- Closes the cell bay in the back of a toy robot. A child must not open it without a tool, and its fasteners must stay with it.
- Datum: middle of the bay's lower edge, on the outer face of the back.
- Bay: 34 mm wide, 26 mm high. The cell's face lies 2.4 mm below the outer face. The cell is a soft lithium pouch; it starts 0.2 mm up, and its lower edge is rounded by 1.8 mm.
- Below the bay the back has two slots, 8.6 mm wide, at 9 mm to each side. They lie behind a lip 1.1 mm thick and reach 1.7 mm down.
- Screw holes in the back: 10.5 mm to each side, 29.1 mm up. The screws are 2.2 mm, countersunk, with 4 mm heads and a retaining washer under the cover.
- Seat: round the bay and the screw holes the back is recessed by 1.8 mm, to the cover's outline with 0.15 mm of play.
- Room: the flat of the back ends 18.6 mm to each side, and speaker holes begin 35.8 mm up. On the robot's left the power switch's slot begins 16.5 mm out and 30.5 mm up, on its right the charging socket's hole 15.8 mm out and 30.8 mm up. Nothing may stand proud.
- 100,000 a year.

Two screws at the top are enough if the lower edge can't lift. Two tongues, 8 mm wide and 1.1 mm thick, therefore reach 1.5 mm down behind the back's lip. The cover is hooked in below, swung shut and screwed.

It is a flat ABS lid, 1.8 mm thick, so it fills a seat of that depth and lies flush. That leaves 0.6 mm over the cell. The tongues' roots stand 0.45 mm out under the lid and run up over the bay; left square, their upper edge would lie under 0.2 mm from the pouch, which swells with age. The roots are therefore bevelled on the inside, from their full thickness at the lid's lower edge to nothing 1.5 mm above the bay's lower edge. As the cell's own edge is rounded, 0.6 mm is left there too. The lid is 35.5 mm wide and overlaps the bay by about 0.7 mm at the sides and the top. Only two rounded tabs, 6.5 mm wide, rise further to the screws, which keeps the cover clear of the power switch and the charging socket. The speaker holes begin over 3 mm above the tabs.

The holes are countersunk for the 4 mm heads and narrow to 2.4 mm. The thread passes, but the washer behind the lid can't, so a loosened screw stays in the cover. The piece is moulded with a straight pull.

CAD program (CadQuery, mm):

```python
"""Battery cover, drawn in its place on the robot: x across, y out of the back, z up from the floor. The brief's datum lies at (0, 23.8, 158.3)."""

import cadquery as cq

WALL = 1.8
DRAFT = 1.0
CLEAR_D = 2.4
BACKPACK_Y = 23.8
CELL_BAY = (-17, 17, 158.3, 184.3)
COVER_Y = BACKPACK_Y - WALL  # the cover lies flush
TONGUES, TONGUE_W, TONGUE_T, TONGUE_L = (-9, 9), 8, 1.1, 1.6  # they hook the cover's lower edge behind the back's wall
LID_HEAD_D = 4
COVER_SCREWS, COVER_TAB = [(-10.5, 187.4), (10.5, 187.4)], 3.3  # and half the width of their tabs
GAP = 0.05  # all round the cover's edge
TAB_L = 10  # the tabs run down into the panel


_, x1, z0, z1 = CELL_BAY
edge, lip = z0 + 0.1, BACKPACK_Y - TONGUE_T - 0.05
inside = lip - TONGUE_T
bevel = [(inside - 0.5, edge - 1.6), (inside + 1, edge + 3.2), (inside - 0.5, edge + 3.2)]  # keeps the tongues' roots off the cell

# The panel over the cell bay; on "ZX" the local axes are z and x
low, high = edge + GAP, z1 + 0.8 - GAP
panel = (
    cq.Sketch()
    .rect(high - low, 2 * (x1 + 0.8 - GAP))
    .vertices("<X")
    .fillet(1 - GAP)
    .reset()
    .vertices(">X")
    .fillet(1.5 - GAP)
    .reset()
)
cover = (
    cq.Workplane("ZX", origin=(0, COVER_Y, (low + high) / 2))
    .placeSketch(panel)
    .extrude(WALL, taper=DRAFT)
)

# Screw tabs
tab = cq.Sketch().rect(TAB_L, 2 * (COVER_TAB - GAP)).vertices().fillet(2.5 - GAP).reset()
for x, z in COVER_SCREWS:
    cover = cover.union(
        cq.Workplane("ZX", origin=(x, COVER_Y, z + COVER_TAB - GAP - TAB_L / 2))
        .placeSketch(tab)
        .extrude(WALL, taper=DRAFT)
    )

# Tongues
tongues = (
    cq.Workplane("ZX", origin=(0, inside, 0))
    .pushPoints([(edge, x) for x in TONGUES])
    .rect(2 * TONGUE_L, TONGUE_W)
    .extrude(TONGUE_T)
    .edges("|Y")
    .fillet(0.6)
    .cut(cq.Workplane("YZ").polyline(bevel).close().extrude(x1, both=True))
)
cover = cover.union(tongues)

# Countersunk screw holes
result = (
    cover.copyWorkplane(cq.Workplane("ZX", origin=(0, BACKPACK_Y, 0)))
    .pushPoints([(z, x) for x, z in COVER_SCREWS])
    .cskHole(CLEAR_D, LID_HEAD_D, 90)
)
```
